Shaft of a 3,000 rpm servo motor that drives a belt. y = 0 is the mounting face, minus toward the pulley.

- Clamping cone on a plain 16 mm end, to y = -40
- Seal lip, 20 mm, at y = 2
- Bearing 6204 at y = 9 to 23, held by a circlip on the pulley side
- Magnet rotor, bore 22 H7, y = 42 to 118, fitted from the rear; must hold the peak torque by friction
- Brake hub, bore 20, y = 135 to 151, floating on a 6 x 6 x 14 key; 4.5 N m
- Bearing 6202 at y = 163 to 174
- Encoder: 1:3 taper, 9.25 mm at y = 181, 9 long, drawn in by a central M4 screw reaching y = 162
- Peak torque 11 N m; belt pull up to 238 N at y = -24
- 2,000 a year

Everything slides on from one end or the other, so the diameters step down both ways from a 25 mm collar. The front bearing and the rotor stop against its two faces.

C45 is strong enough: at the 16 mm end 11 N m gives 14 MPa of shear, and the belt bends the circlip groove with about 12 MPa. The shaft is turned, the seal land hardened, and the seats ground in one holding so that they share an axis. From the seal's lead-in to the circlip groove, the seal land is ground to 19.95 mm, within the h11 that the seal allows. The bearing's bore, at least 19.99 mm, slides over it; at the bearing seat's 20.01 mm the bearing would be pressed along the land and could score it.

The rotor slides over 21.98 mm and is pressed only on the last 20 mm, at 22.04 h5. Its least interference is 0.01 mm, of which pressing flattens about 0.005 mm with Rz 3 on seat and bore. The rest gives about 15 MPa, and with friction 0.1 some 23 N m, twice the peak.

The brake's seat is 19.97 mm, so its hub floats. It starts at a shoulder at y = 134.5, which keeps the hub off the rotor. The encoder's taper and M4 thread are cut into the rear end.

The model, in build123d:

```python
"""Motor shaft, built along z: z here is the brief's y."""

import math
from build123d import *

TAP_DRILL = {3: 2.5, 4: 3.3, 5: 4.2, 6: 5, 8: 6.8}
PITCH = {3: 0.5, 4: 0.7, 5: 0.8, 6: 1, 8: 1.25}
INPUT_L = 40
CONE_PRESS = 0.02  # the tightened cone's squeeze, drawn as oversize; the end itself is made 16
PILOT_L = 3
FRONT_BEARING, FRONT_BEARING_Y = (20, 47, 14), 9
REAR_BEARING, REAR_BEARING_Y = (15, 35, 11), 163
SEAT_PRESS = 0.01  # k5
SEAL_NOSE_D = 17.7
SEAL_LAND_D = 19.95  # the front bearing slides over it; the step up to its seat lies in the circlip groove
STATOR_Y = 42
ROTOR_BORE = 22
ROTOR_PLAY, ROTOR_PRESS, ROTOR_SEAT_L = 0.02, 0.04, 20  # the rotor, bored H7, slides up to a short seat, ground h5, and is pressed home
OUTPUT_D, OUTPUT_L, SHAFT_COLLAR_D, SHAFT_END_Y = 16, INPUT_L, 25, 181
BRAKE_L = 28
BRAKE_END_Y = 162
BRAKE_BORE = 20
BRAKE_Y = BRAKE_END_Y - BRAKE_L
BRAKE_HUB_Z = 1
BRAKE_HUB_PLAY = 0.03
BRAKE_FLOAT = 0.5
SHAFT_KEY, SHAFT_KEY_L, SHAFT_KEY_DEPTH, SHAFT_KEY_Y = 6, 14, 3.5, BRAKE_Y + 9
WAVE_H = 1.7
ENCODER_TAPER_D = 9.25
ENCODER_TAPER_L = 9
ENCODER_THREAD_L = 12
CLIP_20 = (1.2, 19, 1.3, 4, 2.6, 2, 3.6)
REAR_CLIP_Y = REAR_BEARING_Y + REAR_BEARING[2] + WAVE_H


def slope(length, angle):
    return length * math.tan(math.radians(angle))


def chamfered(rows):
    """The (diameter, z) corners of a turned outline, with its chamfers cut."""
    points = []
    for k, (d, z, *chamfer_size) in enumerate(rows):
        if not any(chamfer_size):
            points.append((d, z))
            continue
        for other in (rows[k - 1], rows[(k + 1) % len(rows)]):
            part = chamfer_size[0] / math.hypot((other[0] - d) / 2, other[1] - z)
            points.append((d + (other[0] - d) * part, z + (other[1] - z) * part))
    return points


def half_section(rows):
    """A turned outline as a face to revolve about z."""
    return Face(Wire.make_polygon([(d / 2, 0, z) for d, z in chamfered(rows)]))


def tapped(d, z, length, way, drilled=None):
    """A tapped hole from z along way (+1 or -1): the thread at its major diameter, then the tap drill with its point."""
    drilled = drilled or length + 3 * PITCH[d]
    core = TAP_DRILL[d]
    rows = [(0, 0), (d, 0), (d, length), (core, length), (core, drilled), (0, drilled + slope(core / 2, 20))]
    return Solid.revolve(half_section([(dia, z + way * deep) for dia, deep in rows]), 360, Axis.Z)


def relief(d, z0, z1, mouth=0.0):
    """A groove down to diameter d, to revolve and cut."""
    outside = max(d + 8, mouth + 1)
    return half_section([(d, z0), (outside, z0), (outside, z1), (d, z1)])


FRONT_CLIP_Y = FRONT_BEARING_Y + FRONT_BEARING[2]
ROTOR_SEAT_Y = STATOR_Y + ROTOR_SEAT_L
HUB_STOP_Y = BRAKE_Y + BRAKE_HUB_Z - BRAKE_FLOAT
SHAFT_FRONT = [(0, -OUTPUT_L), (OUTPUT_D + CONE_PRESS, -OUTPUT_L, 1), (OUTPUT_D + CONE_PRESS, -PILOT_L - 2), (SEAL_NOSE_D, -PILOT_L - 2), (SEAL_LAND_D, -PILOT_L + 0.5),
               (SEAL_LAND_D, FRONT_BEARING_Y - CLIP_20[2] / 2), (FRONT_BEARING[0] + SEAT_PRESS, FRONT_BEARING_Y - CLIP_20[2] / 2),
               (FRONT_BEARING[0] + SEAT_PRESS, FRONT_CLIP_Y), (SHAFT_COLLAR_D, FRONT_CLIP_Y, 0.3), (SHAFT_COLLAR_D, STATOR_Y)]
SHAFT_REAR = [(0, SHAFT_END_Y), (REAR_BEARING[0] - 0.4, SHAFT_END_Y, 0.5), (REAR_BEARING[0] - 0.4, REAR_CLIP_Y), (REAR_BEARING[0] + SEAT_PRESS, REAR_CLIP_Y - 1), (REAR_BEARING[0] + SEAT_PRESS, REAR_BEARING_Y),
              (BRAKE_BORE - BRAKE_HUB_PLAY, REAR_BEARING_Y, 0.8), (BRAKE_BORE - BRAKE_HUB_PLAY, HUB_STOP_Y), (ROTOR_BORE - ROTOR_PLAY, HUB_STOP_Y, 0.3), (ROTOR_BORE - ROTOR_PLAY, ROTOR_SEAT_Y + 0.5),
              (ROTOR_BORE + ROTOR_PRESS, ROTOR_SEAT_Y), (ROTOR_BORE + ROTOR_PRESS, STATOR_Y), (SHAFT_COLLAR_D, STATOR_Y)]
SHAFT_GROOVE = (CLIP_20[1], FRONT_BEARING_Y - CLIP_20[2], FRONT_BEARING_Y)
ENCODER_TIP_Y = SHAFT_END_Y - ENCODER_TAPER_L
TAPER_ROOM_D, TAPER_FLOOR_Y = 6, ENCODER_TIP_Y - 2
SHAFT_TAPER = [(ENCODER_TAPER_D, SHAFT_END_Y), (TAPER_ROOM_D, SHAFT_END_Y - 3 * (ENCODER_TAPER_D - TAPER_ROOM_D))]

with BuildPart() as shaft:
    revolve(half_section([*SHAFT_FRONT, *SHAFT_REAR[-2::-1]]), Axis.Z)
    revolve(relief(*SHAFT_GROOVE), Axis.Z, mode=Mode.SUBTRACT)
    # a 1:3 taper for the encoder, and the thread of its central screw
    revolve(half_section([(0, SHAFT_END_Y), *SHAFT_TAPER, (TAPER_ROOM_D, TAPER_FLOOR_Y), (0, TAPER_FLOOR_Y - slope(TAPER_ROOM_D / 2, 20))]), Axis.Z, mode=Mode.SUBTRACT)
    add(tapped(4, TAPER_FLOOR_Y, ENCODER_THREAD_L, -1), mode=Mode.SUBTRACT)
    with BuildSketch(Plane.XZ.offset(SHAFT_KEY_DEPTH - BRAKE_BORE / 2)):
        with Locations((0, SHAFT_KEY_Y)):
            SlotOverall(SHAFT_KEY_L, SHAFT_KEY, rotation=90)
    extrude(amount=-SHAFT_KEY, mode=Mode.SUBTRACT)

result = shaft.part
```
